Forty of these a year carry a robot's arms on its chest, one per arm. The origin is the centre of the arm's first joint, on its rear face; x points up, y between the chest's front and back and z outward along the shoulder line.

That joint has a Ø114 face with a Ø66 recess, M5 threads on Ø102 from 15° every 30° (counted from x), and a Ø4 dowel on that circle at 0°. Use at least six threads.

The chest's floor is at x = −78, with Ø4 dowels at y = ±56. Its front and back plates have their inner faces at y = ±63, and M6 screws come through them at x = −64, −24, 16 and 56. A lid lies at x = 66, with M5 screws at y = ±22.5. All of these are at z = −34. Stay outside z = −50, where the other arm's leads pass.

A stretched arm bends the part with 205 N m, and its drive twists it with 372 N m at peak. Leads run through the centre.

The chest needs flat edges and the arm a round seat, so this is a plate with a boss, milled from one block of aluminium 6061-T6 and left bare.

The plate is 144 x 126 x 22 mm and fills the space between floor, lid and chest plates. It thus ties them together as a rib, and its thickness takes the threads and dowel holes in the edges. A Ø118 boss carries the joint 23 mm farther out.

Eight M5 screws hold the joint, not twelve. Two of the four places nearest the side edges would run into the M6 threads at x = 16, and eight screws are enough. At 11 kN each and a friction of 0.15, eight hold 8 × 11,000 × 0.15 × 0.051 = 670 N m, against 372.

A Ø84 bore from inside lightens the boss and gives the leads room. It leaves an 8 mm floor with a Ø60 opening. The screw heads sink beside the bore until the same 8 mm is clamped.

The model, in build123d:

```python
"""Shoulder mount. Lies along the shoulder line: z = 0 is the first module's rear face, and x points up."""

import math
from dataclasses import dataclass
from build123d import *

SHOULDER_X, SHOULDER_Z = 283, 1285
PITCH = {2: 0.4, 2.5: 0.45, 3: 0.5, 4: 0.7, 5: 0.8, 6: 1, 8: 1.25, 12: 1, 16: 1.5, 20: 1.5}  # from M12, the fine threads of panel fittings
CLEARANCE = {2: 2.4, 2.5: 2.9, 3: 3.4, 4: 4.5, 5: 5.5, 6: 6.6, 12: 13.5}
COUNTERBORE = {2: 4.2, 2.5: 5, 3: 6, 4: 7.5, 5: 9, 6: 11}
PILOT_PLAY = 0.08
UP, DOWN, LEFT, RIGHT, FRONT, BACK = (0, 0, 1), (0, 0, -1), (-1, 0, 0), (1, 0, 0), (0, -1, 0), (0, 1, 0)
POWER = 4.4
LIGHT_POWER = 3.2


@dataclass(frozen=True)
class Grommet:
    name: str
    seat: float
    neck: float
    power: float  # the power lead that it takes
    power_lanes: tuple
    bus_lanes: tuple


LARGE_GROMMET = Grommet("Large grommet", 16, 13, POWER, ((-3.2, 0), (3.2, 0)), ((0, -4), (0, 4)))
SMALL_GROMMET = Grommet("Small grommet", 9, 7, LIGHT_POWER, ((-1.3, 0),), ((1.7, 0),))
GROMMET_BODY = 3.5
HOLDER = 1
HOLDER_RISE = 5


@dataclass(frozen=True, kw_only=True)
class Drive:
    name: str
    length: float
    body: float  # outside diameter
    end: float  # diameter of both end bands
    band: float = 0  # where the output band begins
    circle: float  # bolt circle of both faces, with its thread
    screw: float
    pilot: float  # centring bore of both faces
    flange: float  # output flange's thickness
    lug: float = 0  # what a bracket's screws clamp, and how far they go in
    grip: float = 0
    vent: tuple = ()  # angle and height of the vent screw
    cover_bore: float = 0  # all that follows lies inside
    brake: float
    brake_circle: float
    brake_screw: float
    brake_screw_length: float = 12
    brake_grip: float = 7
    brake_plate: float = 2
    brake_body: float = 0  # of a slim brake, which is screwed on by three ears
    carrier: float = 3
    stator: float
    stator_length: float
    yoke: float = 4.2
    motor_lead: float = 1.2  # thickness of its flat three-core lead
    magnet: float
    shaft: float
    shaft_bore: float
    bearing: float
    lip: float = 1  # in front of the floating bearing
    tube: float
    tube_bore: float
    tube_bearing: float
    tube_lip: float = 0.5  # what the tube stops short of the output flange
    code_ring: float  # the output encoder's magnet
    code_disc: float  # the rotor encoder's disc
    code_hub: float = 3
    spline: float
    spline_width: float
    cup: float
    cup_length: float
    cup_pilot: float
    cam_width: float
    boss: float
    boss_length: float
    gear_circle: float
    gear_screw: float
    gear_screw_length: float
    gear_screws: int = 6
    out_circle: float
    out_screw: float
    out_screw_length: float
    out_screws: int
    race: float
    roller: float
    roller_width: float = 12
    pocket_width: float = 0
    gear_pocket: float = 0
    board: str = ""
    z_code: float = 15.5
    z_carrier: float = 29.5
    z_stator: float = 33
    brake_length: float = 12
    end_turn: float = 4
    gear_size: int
    ratio: int
    motor_torque: float
    brake_torque: float
    rated: float
    peak: float
    speed: float
    grams: tuple  # stator, magnets, brake, gear set, output bearing

    z_flange = property(lambda s: s.length - s.flange)
    z_floor = property(lambda s: s.length - RECESS * bool(s.board))
    z_heads = property(lambda s: s.z_flange - 1 - s.gear_screw)
    z_roller = property(lambda s: s.z_flange - s.roller_width)
    z_gear = property(lambda s: s.z_roller - s.cup_length)
    z_seam = property(lambda s: s.z_gear + s.spline_width - SKIRT)
    z_grease = property(lambda s: s.z_gear + s.spline_width + 5)
    z_cam = property(lambda s: s.z_gear + s.cam_width)
    z_washer = property(lambda s: s.z_gear - s.lip - WASHER_ROOM)
    z_wall = property(lambda s: s.z_washer - BEARING_WIDTH)
    z_turns = property(lambda s: s.z_stator + s.stator_length + 0.5)
    z_core = property(lambda s: s.z_stator + s.stator_length - s.end_turn)
    z_seat = property(lambda s: s.z_carrier + s.carrier)
    z_brake = property(lambda s: s.z_carrier - s.brake_length)
    z_brake_heads = property(lambda s: s.z_seat + s.brake_grip - s.brake_screw_length)
    z_shaft = property(lambda s: s.z_code + CODE_RING + 0.5)
    z_hub = property(lambda s: s.z_shaft + s.code_hub)
    z_board = property(lambda s: s.z_code - CODE_GAP)
    z_sockets = property(lambda s: s.z_board - BOARD_THICKNESS)
    z_disc = property(lambda s: s.z_board + OPTICAL_SENSOR + OPTICAL_GAP)
    z_holder = property(lambda s: s.z_sockets - HOLDER_RISE - HOLDER if s.board else 0)
    z_grommet = property(lambda s: s.z_flange + 1 + GROMMET_BODY)
    z_tube = property(lambda s: s.z_board - 3 if s.board else s.z_code)
    z_tube_end = property(lambda s: s.z_flange - s.tube_lip)
    grommet = property(lambda s: LARGE_GROMMET if s.tube_bore > LARGE_GROMMET.neck else SMALL_GROMMET)
    hub_seat = property(lambda s: s.shaft - 1)
    ring_seat = property(lambda s: s.tube - 0.3)
    flat = property(lambda s: s.hub_seat / 2 - FLAT)
    lead_radius = property(lambda s: s.stator / 2 - (5 if s.gear_size > 17 else 3.5))
    lead_slot = property(lambda s: 7 if s.gear_size > 17 else 4.5)
    opening = property(lambda s: s.pilot - 6)
    dowel = property(lambda s: min(s.screw, 4))
    gear_angles = property(lambda s: range(30, 390, 360 // s.gear_screws))
    gear_grip = property(lambda s: s.gear_screw_length - (s.z_heads - s.z_gear))
    out_angles = property(lambda s: range(0, 360, 360 // s.out_screws))


LARGE = Drive(
    name="Large", length=124, body=122, end=114, band=94, circle=102, screw=5, pilot=66, flange=8, lug=8, grip=8, vent=(180, 29), cover_bore=90,
    brake=93, brake_circle=87, brake_screw=3, stator=80, stator_length=26, motor_lead=2.2, magnet=52, shaft=30, shaft_bore=19, bearing=37,
    tube=17, tube_bore=14, tube_bearing=23, code_ring=30, code_disc=40, spline=110, spline_width=14, cup=82, cup_length=42, cup_pilot=26, cam_width=14, boss=52, boss_length=10,
    gear_circle=100, gear_screw=4, gear_screw_length=60, gear_screws=12, out_circle=41, out_screw=6, out_screw_length=25, out_screws=12, race=76, roller=108,
    pocket_width=14, gear_pocket=9.5, board="Drive board", gear_size=32, ratio=160, motor_torque=1.7, brake_torque=2.6, rated=216, peak=372, speed=40, grams=(430, 90, 300, 890, 680))
MEDIUM = Drive(
    name="Medium", length=116, body=105, end=98, band=88, circle=87, screw=4, pilot=60, flange=8, lug=7, grip=7, vent=(180, 29), cover_bore=77,
    brake=78, brake_circle=71, brake_screw=3, stator=64, stator_length=22, motor_lead=1.6, magnet=41, shaft=30, shaft_bore=19, bearing=37,
    tube=17, tube_bore=14, tube_bearing=23, code_ring=30, code_disc=40, spline=85, spline_width=10, cup=62, cup_length=34, cup_pilot=21, cam_width=10, boss=42, boss_length=8,
    gear_circle=75, gear_screw=4, gear_screw_length=50, gear_screws=12, out_circle=31, out_screw=5, out_screw_length=25, out_screws=9, race=55, roller=85,
    pocket_width=14, gear_pocket=8, board="Drive board", gear_size=25, ratio=160, motor_torque=0.65, brake_torque=1.1, rated=80, peak=176, speed=40, grams=(220, 45, 190, 420, 400))
RECESS = 2.5
SPIGOT = 2
SKIRT = 3
BEARING_WIDTH = 4
WASHER_ROOM = 1
FLAT = 0.8
BOARD_THICKNESS, CODE_GAP, CODE_RING = 1.6, 2.5, 3
OPTICAL_SENSOR, OPTICAL_GAP = 0.95, 0.75  # its height on the board, and the middle of its working range
DOWEL_LENGTH, DOWEL_DEPTH = 10, 5.5


@dataclass(frozen=True, kw_only=True)
class Bracket:
    name: str
    cap: Drive
    foot: Drive
    reach: float  # bend axis to the foot's face
    heel: float  # bend axis to the foot's inner face
    toe: float  # how far the foot passes the roll axis
    knee: float  # where the slanted back ends

    y_cap = property(lambda b: b.cap.length / 2)
    y_top = property(lambda b: b.y_cap + b.cover.cap_depth)
    z_lug = property(lambda b: b.reach - b.foot.lug)
    cover = property(lambda b: COVERS[b.cap])


@dataclass(frozen=True)
class Cover:
    diameter: float
    width: float
    tab: float
    cap_depth: float
    circle: float
    row_x: tuple
    row_z: tuple

    spots = property(lambda c: [polar(c.circle, a)[::-1] for a in range(60, 301, 30)]
                     + [(k * x, z) for k in (-1, 1) for x, z in (*zip(c.row_x, c.row_z), *((x, c.tab - 6) for x in c.row_x))])


COVERS = {LARGE: Cover(118, 74, 80, 26, 106, (10, 28), (54, 48)), MEDIUM: Cover(103, 60, 72, 23, 91, (9.5, 23), (48, 43))}
SHOULDER_BRACKET = Bracket(name="Shoulder bracket", cap=LARGE, foot=LARGE, reach=100, heel=76, toe=43, knee=92)
CHEST_Z, CHEST_BASE, CHEST_WIDTH, CHEST_TOP, CHEST_PLATE = 1195, 12, 150, 1351, 12
CHEST_RIB_X = 25
CHEST_SCREW_Z = (1221, 1261, 1301, 1341)
CHEST_INSIDE = CHEST_WIDTH / 2 - CHEST_PLATE
MOUNT_THICKNESS, MOUNT_ROOM, MOUNT_ANGLES = 22, 84, (15, 45, 135, 165, 195, 225, 315, 345)
MOUNT_DOWEL_Y = 56
MOUNT_FACE = SHOULDER_X - SHOULDER_BRACKET.reach - LARGE.length
LID_SCREW_Y = 45


def polar(diameter, angle):
    return diameter / 2 * math.cos(math.radians(angle)), diameter / 2 * math.sin(math.radians(angle))


def ring(diameter, angles, z):
    """Points on a bolt circle about z."""
    return [(*polar(diameter, a), z) for a in angles]


def rod(points, way, diameter, depth, mode=Mode.ADD):
    """Cylinders that begin at the points and run against `way`."""
    with Locations(*[Plane(p, z_dir=way) for p in points]):
        Cylinder(diameter / 2, depth, align=(Align.CENTER, Align.CENTER, Align.MAX), mode=mode)


def drill(points, way, diameter, depth):
    """Holes whose mouths lie at the points and face `way`."""
    rod(points, way, diameter, depth, Mode.SUBTRACT)


def tap(points, way, size, grip):
    """Blind threads for screws that go in by `grip`, with the core hole below them."""
    drill(points, way, size - PITCH[size], grip + 4 * PITCH[size])
    drill(points, way, size, grip + 2 * PITCH[size])


def counterbore(points, way, size, seat, depth):
    drill(points, way, CLEARANCE[size], depth)
    drill(points, way, COUNTERBORE[size], seat)


def block(x, y, z, mode=Mode.ADD):
    """A box between the limits given for each axis."""
    with Locations((sum(x) / 2, sum(y) / 2, sum(z) / 2)):
        Box(abs(x[1] - x[0]), abs(y[1] - y[0]), abs(z[1] - z[0]), mode=mode)


def both(half):
    return -half, half


s, inner = LARGE, CHEST_RIB_X - MOUNT_THICKNESS / 2 - MOUNT_FACE
low, high, middle = CHEST_Z + CHEST_BASE - SHOULDER_Z, CHEST_TOP - SHOULDER_Z, CHEST_RIB_X - MOUNT_FACE
with BuildPart() as mount:
    block((low, high), both(CHEST_INSIDE), (inner, inner + MOUNT_THICKNESS))
    rod([(0, 0, 0)], UP, s.end + 4, -inner)
    rod([(0, 0, 0)], DOWN, s.pilot - PILOT_PLAY, SPIGOT)
    drill([(0, 0, inner)], DOWN, MOUNT_ROOM, -inner - s.lug)
    drill([(0, 0, inner)], DOWN, s.opening, SPIGOT - inner)
    counterbore(ring(s.circle, MOUNT_ANGLES, inner), DOWN, s.screw, -inner - s.lug, -inner)
    drill(ring(s.circle, [0], 0), UP, s.dowel + 0.05, DOWEL_LENGTH - DOWEL_DEPTH + 0.5)
    for way in (FRONT, BACK):
        tap([(z - SHOULDER_Z, way[1] * CHEST_INSIDE, middle) for z in CHEST_SCREW_Z], way, 6, 8)
    tap([(high, y, middle) for y in both(LID_SCREW_Y / 2)], RIGHT, 5, 7)
    drill([(low, y, middle) for y in both(MOUNT_DOWEL_Y)], LEFT, s.dowel + 0.05, DOWEL_LENGTH - DOWEL_DEPTH + 0.5)

result = mount.part
```
